The pendulum rod of a pocket metronome carries a fixed bob below its pivot and a sliding weight above. All distances are from the pivot. A 2.05 mm shaft passes through it, and a hub with a 5.4 mm round seat, 1 mm deep, holds it; a 3.05 mm slot across the hub, as deep as the seat, takes the strip on both sides of the shaft and keeps the rod from turning on it. The bob is centred 24.6 mm below and has two 2 mm pegs, 6 mm apart along the rod. The weight's channel is 3.2 mm wide; a spring in the weight presses on the rod's back with 2 N and must click at 62.4, 61.7, 61.1, 60.5, 59.9, 59.1, 58.3, 57.5, 56.6, 55.7, 54.8, 53.9, 53, 52, 51, 50, 49, 47.7, 46.2, 44.8, 43.2, 41.5, 39.7, 37.8, 36, 34.1, 32.1, 30.2 and 28.3 mm, and at 69.4 for parking. The weight may not come off. There is room up to 71 mm. A 10 N sideways knock at the tip meets a stop 9.2 mm up. Yearly number: 50,000.

The knock decides the section. At the stop the moment is 10 × 61.3 = 613 N mm; a strip 3 mm wide and 1 mm thick sees 613/1.5 = 410 MPa. Stainless 301 spring strip takes that, three-quarter hard so that lugs can still be raised from it. It is blanked, coined and polished.

The strip widens to a 5.2 mm eye round the 2.15 mm shaft hole, and to a 6 mm paddle that leaves metal beside the bob's peg holes. It ends 70.5 mm up with rounded corners.

The 29 detents are V-shaped, 0.5 mm wide and 0.1 mm deep, because the closest are only 0.6 mm apart. They lie on the back, where the spring bears. Two lugs, 0.4 mm high, stop the spring at the ends of its travel. They are staked up after the weight is on, from dents beside them; the upper dent is also the parking click.

The model, in FreeCAD:

```python
"""Rod."""

from math import radians, sin, tan
import FreeCAD as App
import Part
from FreeCAD import Vector

CORNER_R = 0.5
PLAY = 0.1
PIVOT_Z = 35.5
TICKS = {  # beats a minute: height of the weight's top edge
    60: 101.5, 63: 100.8, 66: 100.2, 69: 99.6, 72: 99, 76: 98.2, 80: 97.4, 84: 96.6, 88: 95.7, 92: 94.8,
    96: 93.9, 100: 93, 104: 92.1, 108: 91.1, 112: 90.1, 116: 89.1, 120: 88.1, 126: 86.8, 132: 85.3, 138: 83.9,
    144: 82.3, 152: 80.6, 160: 78.8, 168: 76.9, 176: 75.1, 184: 73.2, 192: 71.2, 200: 69.3, 208: 67.4}
ROD_W = 3
ROD_T = 1
ROD_UP = 70.5
ROD_TIP_R = 1.2
EYE_D = 5.2
PADDLE_W = 6
WEIGHT_LOW, WEIGHT_PARKED = 31, 73  # ends of the weight's travel
LUG_W, LUG_L, LUG_H = 1.2, 0.6, 0.4
DENT_W, DENT_L, DENT_DEPTH = 2.4, 0.8, 0.15
DETENT_L, DETENT_W, DETENT_DEPTH, DETENT_FLANK = 2, 0.5, 0.1, 65
BOB_AT = 24.6
BOB_PEG_D, BOB_PEG_PITCH = 2, 6
LEAF_T = 0.2
LEAF_BAR_H = 4.5
LEAF_AT = 12
TONGUE_L = 8.5
TIP_ANGLE = 30
KNURL_D = 2.05


def upright_edges(shape, y_min, y_max):
    """Edges through the thickness, on the strip's sides, between two heights."""
    found = []
    for edge in shape.Edges:
        c = edge.CenterOfMass
        if abs(c.z + ROD_T / 2) < 0.001 and abs(c.x) < ROD_W / 2 + 0.1 and y_min < c.y < y_max:
            found.append(edge)
    return found


def rod_blank():
    strip = Part.makeBox(ROD_W, ROD_UP + BOB_AT, ROD_T, Vector(-ROD_W / 2, -BOB_AT, -ROD_T))
    strip = strip.makeFillet(ROD_TIP_R, upright_edges(strip, ROD_UP - 0.1, ROD_UP + 0.1))
    eye = Part.makeCylinder(EYE_D / 2, ROD_T, Vector(0, 0, -ROD_T))  # eye round the shaft

    # paddle inside the bob
    r = PADDLE_W / 2
    low = -BOB_AT - BOB_PEG_PITCH / 2
    high = -BOB_AT + BOB_PEG_PITCH / 2
    outline = Part.Wire([
        Part.LineSegment(Vector(r, low, -ROD_T), Vector(r, high, -ROD_T)).toShape(),
        Part.Arc(Vector(r, high, -ROD_T), Vector(0, high + r, -ROD_T), Vector(-r, high, -ROD_T)).toShape(),
        Part.LineSegment(Vector(-r, high, -ROD_T), Vector(-r, low, -ROD_T)).toShape(),
        Part.Arc(Vector(-r, low, -ROD_T), Vector(0, low - r, -ROD_T), Vector(r, low, -ROD_T)).toShape(),
    ])
    paddle = Part.Face(outline).extrude(Vector(0, 0, ROD_T))

    # the corners where the strip meets the eye and the paddle
    strip = strip.fuse(eye).fuse(paddle).removeSplitter()
    corners = upright_edges(strip, -BOB_AT + PADDLE_W / 2, EYE_D / 2)
    strip = strip.makeFillet(CORNER_R, corners)

    holes = [Part.makeCylinder((KNURL_D + PLAY) / 2, ROD_T, Vector(0, 0, -ROD_T))]
    for y in (low, high):
        holes.append(Part.makeCylinder((BOB_PEG_D + PLAY) / 2, ROD_T, Vector(0, y, -ROD_T)))
    return strip.cut(holes)


def detent_cutter():
    """Slot with sloping flanks and conical ends, centred on the origin in the back of the rod."""
    r = DETENT_W / 2
    r_floor = r - DETENT_DEPTH * tan(radians(DETENT_FLANK))
    x = DETENT_L / 2
    section = Part.makePolygon([
        Vector(-x, -r, -ROD_T),
        Vector(-x, r, -ROD_T),
        Vector(-x, r_floor, -ROD_T + DETENT_DEPTH),
        Vector(-x, -r_floor, -ROD_T + DETENT_DEPTH),
        Vector(-x, -r, -ROD_T),
    ])
    cutter = Part.Face(section).extrude(Vector(DETENT_L, 0, 0))
    for end_x, turn in ((x, -90), (-x, 90)):
        end = Part.makeCone(r, r_floor, DETENT_DEPTH, Vector(0, 0, 0), Vector(0, 0, 1), 180)
        end.rotate(Vector(0, 0, 0), Vector(0, 0, 1), turn)
        end.translate(Vector(end_x, 0, -ROD_T))
        cutter = cutter.fuse(end)
    return cutter.removeSplitter()


staked = True

tip = TONGUE_L - LEAF_T * sin(radians(TIP_ANGLE)) - LEAF_AT  # where the leaf bears, from the weight's top edge
detent = detent_cutter()
# the leaf clicks into one at each tempo
detents = [detent.translated(Vector(0, z - PIVOT_Z + tip, 0)) for z in TICKS.values()]
rod = rod_blank().cut(detents)
if staked:  # two lugs, raised from dents in the back, stop the leaf; the upper dent keeps the weight parked
    for end, way in ((WEIGHT_PARKED + TONGUE_L, 1), (WEIGHT_LOW - LEAF_BAR_H / 2, -1)):
        lug_y = end - LEAF_AT + way * LUG_L / 2
        lug = Part.makeBox(LUG_W, LUG_L, LUG_H, Vector(-LUG_W / 2, lug_y - LUG_L / 2, -ROD_T - LUG_H))
        dent_y = end - LEAF_AT - way * DENT_L / 2
        dent = Part.makeBox(DENT_W, DENT_L, DENT_DEPTH, Vector(-DENT_W / 2, dent_y - DENT_L / 2, -ROD_T))
        rod = rod.fuse(lug).cut(dent)

result = rod.removeSplitter()
Part.show(result)
```
